An optical encoder at the rear of a motor needs a carrier that holds its lamp and its board, and keeps dust from its disc. Heights count from the bracket's seat.

- The seat is a 48 mm bore, 5.5 mm deep, with three M2 threads on 20 mm radius, 120° apart. One set of screws should hold everything.
- In the middle turns a hub, 11 mm wide, on a 12 mm shim. Its flange is 16 mm wide from z = 4.6.
- The glass disc is 32 mm wide, from z = 5.8 to 6.8.
- The board is 46 mm wide, with its underside at z = 9, and is shifted by up to 0.25 mm for alignment.
- The lamp is a 4.7 mm can, 2.6 mm high plus a 1 mm lens. It shines up through the track at 13 mm radius. Its two leads, 2.54 mm apart, run out past the disc and up to the board.
- Up to 100 °C; 100,000 a year.

Bracket, lamp and board all refer to this one part, so it is a single moulded cup in PBT-GF30, which stays stiff at 100 °C.

The outside is 47.8 mm, an easy fit in the seat. The cup is 9 mm high, and the board closes its rim. Three bosses of 5.4 mm rise to the same height, so the long screws clamp board and base together without bending either. They clear the disc by 1.3 mm.

The lamp sits in a collar at z = 1.8. Its lens then ends at 5.4, 0.4 mm under the glass. A gap in the collar lets the leads out. The 14 mm hole in the floor leaves 1 mm round the shim.

Walls of 1.4 mm and a 1.2 mm floor have 1° of draft and need no slides. The gate lies on a flat, 0.5 mm deep, behind one boss, so its stub can't touch the bore.

CAD program (build123d, mm):

```python
"""Encoder base. A cup that shuts the optics in; it carries the lamp in a collar, and the board on its rim."""

import math
from build123d import *

CORE_DRAFT = 3
MOULD_DRAFT = 1
PIN_DRAFT = 0.6
RIB_W = 5
BASE_D, BASE_H, BASE_WALL, BASE_FLOOR, BASE_HOLE = 47.8, 9, 1.4, 1.2, 14
BASE_SCREW_R = 20
BASE_BOSS_D = 5.4
BASE_SCREW_HOLE = 2.4
GATE_FLAT = 0.5  # on the base's pilot, as deep as the gate's vestige stands
TRACK_R = 13
LAMP_D = 4.7
LAMP_SEAT = 1.8
LAMP_H = 2.6
LAMP_PITCH = 2.54


def polar(radius, angle):
    return radius * math.cos(math.radians(angle)), radius * math.sin(math.radians(angle))


def lean(depth, angle=CORE_DRAFT):
    return depth * math.tan(math.radians(angle))


BASE_ANGLES = (0, 120, 240)
BASE_SCREWS = [polar(BASE_SCREW_R, a) for a in BASE_ANGLES]


def half_section(*corners):
    """The section of a round piece, from (radius, z) corners; a third number rounds that corner."""
    with BuildSketch(Plane.XZ) as section:
        with BuildLine():
            Polyline(*[c[:2] for c in corners], close=True)
        make_face()
        for c in corners:
            if len(c) == 3:
                fillet(section.vertices().sort_by_distance((c[0], c[1], 0))[0], c[2])
    return section.sketch


def rib_section(z, angles, inner, outer):
    with BuildSketch(Plane.XY.offset(z)) as section:
        for angle in angles:
            with Locations(polar((inner + outer) / 2, angle)):
                Rectangle(outer - inner, RIB_W, rotation=angle)
    return section.sketch


outer, inner = BASE_D / 2, BASE_D / 2 - BASE_WALL
with BuildPart() as base:
    revolve(half_section((BASE_HOLE / 2, 0), (outer, 0), (outer - lean(BASE_H, MOULD_DRAFT), BASE_H), (inner, BASE_H), (inner - lean(BASE_H, MOULD_DRAFT), BASE_FLOOR, 0.6), (BASE_HOLE / 2 + 0.1, BASE_FLOOR)), Axis.Z)
    with BuildSketch():
        with Locations(*BASE_SCREWS):
            Circle(BASE_BOSS_D / 2)
        add(rib_section(0, BASE_ANGLES, BASE_SCREW_R, inner + 0.6))
    extrude(amount=BASE_H, taper=MOULD_DRAFT)
    with BuildSketch():
        with Locations((0, -TRACK_R)):
            Circle(LAMP_D / 2 + BASE_FLOOR)
    extrude(amount=LAMP_SEAT + LAMP_H, taper=MOULD_DRAFT)
    with BuildSketch(Plane.XY.offset(LAMP_SEAT)):
        with Locations((0, -TRACK_R)):
            Circle(LAMP_D / 2 + 0.03)
    extrude(amount=LAMP_H, taper=-MOULD_DRAFT, mode=Mode.SUBTRACT)
    with BuildSketch(Plane.XY.offset(BASE_FLOOR)):
        with Locations((0, -TRACK_R + 1)):
            Rectangle(LAMP_PITCH + 0.8, LAMP_D + 1, align=(Align.CENTER, Align.MAX))  # way for the lamp's leads
    extrude(amount=BASE_H, taper=-MOULD_DRAFT, mode=Mode.SUBTRACT)
    with BuildSketch():
        with Locations(*BASE_SCREWS):
            Circle(BASE_SCREW_HOLE / 2 - 0.1)
    extrude(amount=BASE_H, taper=-PIN_DRAFT, mode=Mode.SUBTRACT)
    # a flat behind one boss keeps the gate off the pilot
    split(bisect_by=Plane((outer - GATE_FLAT, 0, 0), z_dir=(1, 0, lean(1, MOULD_DRAFT))), keep=Keep.BOTTOM)

result = base.part
```
